- Non-slip seat for a machine's flat base on an unpowered skate.
- Covers a steel top plate of 390 x 380 mm with 8 mm corners. Datum: the plate's centre and upper face.
- Load face 12 mm above the plate.
- It is glued to the plate, and an M8 screw in the centre secures it: a washer of 24 x 2 mm sits on a 16 mm spacer stack 3.2 mm high. The screw's head ends 9.6 mm above the plate and must not touch the load.
- Four 6.6 mm holes in the plate, 120 mm from both centre lines, should be covered.
- Load: 88 kN, spread by the machine's base.
- Indoor floors, traces of oil. 600 a year.

Spread over the whole pad, 88 kN is light work for rubber: about 0.6 MPa overall, and about 1.9 MPa on the stud tops. The pad is of nitrile rubber (NBR) of 70 Shore A, which withstands oil and still grips. Natural rubber grips well too, but oil swells and softens it, so it would miss the brief's traces of oil. The pad is pressed in a mould with the studs up.

The sheet is 380 x 370 mm, 5 mm inside the plate all round, so its edge is not caught when the skate is pushed under a machine. It also hides the four holes. On a 7 mm base stand 5 mm studs, 21 mm square at the foot, in a grid of 13 by 12 without the two at the centre. Their sides slope 20 degrees to leave the mould.

The middle is sunk in a 46 mm recess, so the screw's head lies 2.4 mm below the load face of the unloaded pad. Under 88 kN studs and base together give about 1 mm at 70 Shore A, which leaves the head more than 1 mm. Rubber of 50 Shore A gives over twice as much and could let the head touch the load, so the hardness belongs on the drawing. The recess has a 4 mm floor with an 18 mm hole round the spacers. The washer stops on the spacers at 3.2 mm, so it nips the rubber by 0.8 mm and cannot crush it.

CAD program (build123d, mm):

```python
"""Follower pad, of nitrile rubber (NBR), 70 Shore A."""

from build123d import *

PAD_BASE = 7
STUD_H = 5
STUD_TAPER = 20
TOP_R = 8
SQUARE_PAD = (380, 370)
STUD_GRID = (13, 12)
STUD_PITCH = (28.5, 30)
SQUARE_STUD = 21
PAD_RECESS = (46, 4)  # diameter, floor
PAD_SPACER = (16, 8.4, 1.6)  # the screw clamps through two of these, and only nips the pad's floor


def stud(length, width):
    with BuildPart() as one:
        with BuildSketch():
            Rectangle(length, width)
        extrude(amount=STUD_H, taper=STUD_TAPER)
    return one.part


spots = [spot for spot in GridLocations(*STUD_PITCH, *STUD_GRID).locations if spot.position.length > PAD_RECESS[0] / 2]
with BuildPart() as pad:
    with BuildSketch():
        RectangleRounded(*SQUARE_PAD, TOP_R / 2)
    extrude(amount=PAD_BASE)
    with Locations(*[Pos(Z=PAD_BASE) * spot for spot in spots]):
        add(stud(SQUARE_STUD, SQUARE_STUD))
    with Locations((0, 0, PAD_BASE + STUD_H)):
        CounterBoreHole(PAD_SPACER[0] / 2 + 1, PAD_RECESS[0] / 2, PAD_BASE + STUD_H - PAD_RECESS[1])

result = pad.part
```
